Two looms must pass the drive wheels of a warehouse robot, one on each side, above the suspension. Please design the piece that carries them; one shape should serve left and right.

Measured on the left side from the robot's centre (x forward, y left), it stands on two pillars with M5 threads in their tops, at (186, 277) and (−133, 249), both 202 mm above the floor. The wheel's housing fills everything outboard of y = 264 for 66 mm either side of x = 0. Inboard, the edge of a guard rim lies at y = 208. The top cover's underside is 225 mm up.

The looms are 12 mm thick on the left and 8 mm on the right. They run fore and aft, weigh little and don't move, but the robot shakes. They need holding at about three points. We need 2,000 a year.

The front pillar stands further out than the wheel housing allows, so the rail can't be a straight strip between the pillars. I run a strip 26 mm wide from y = 232 to 258, which leaves 6 mm to the housing, and kick its front end outward to the pillar once it is past the wheel.

The loom lies along the inner edge, where even the 12 mm one stays 12 mm clear of the guard rim. Three 6 mm holes, 8 mm in from that edge and 118 mm apart, take cable ties. Two more of the same size take the M5 screws.

It is flat 3 mm 5052 sheet, laser-cut with no bends. That makes it the same from both faces, so turning it over gives the other side's rail. Corners are rounded to 8 mm, and the edges are brushed because cables lie against them.

CAD program (build123d, mm):

```python
"""Cable rail. Carries the looms past the wheel's housing.
Drawn for the left side, with X and Y from the robot's centre; Z = 0 is its underside, on the pillars' tops 202 mm above the floor."""

from build123d import *

ROCKER_X = 170
PIVOT_LUG = (ROCKER_X, 277)
RAIL_POSTS, RAIL_Y, RAIL_T, RAIL_TIES = [(ROCKER_X + 16, PIVOT_LUG[1]), (-133, 249)], 232, 3, {"fore": 118, "middle": 0, "aft": -118}

(fore, out), (aft, _) = RAIL_POSTS
with BuildPart() as rail:
    with BuildSketch() as outline:
        Polygon((aft - 10, RAIL_Y), (fore - 30, RAIL_Y), (fore + 16, out - 2), (fore - 1, out + 15), (fore - 38, RAIL_Y + 26), (aft - 10, RAIL_Y + 26), align=None)
        fillet(outline.vertices(), 8)
    extrude(amount=RAIL_T)
    with Locations(*RAIL_POSTS, *[(x, RAIL_Y + 8) for x in RAIL_TIES.values()]):
        Hole(3)

result = rail.part
```
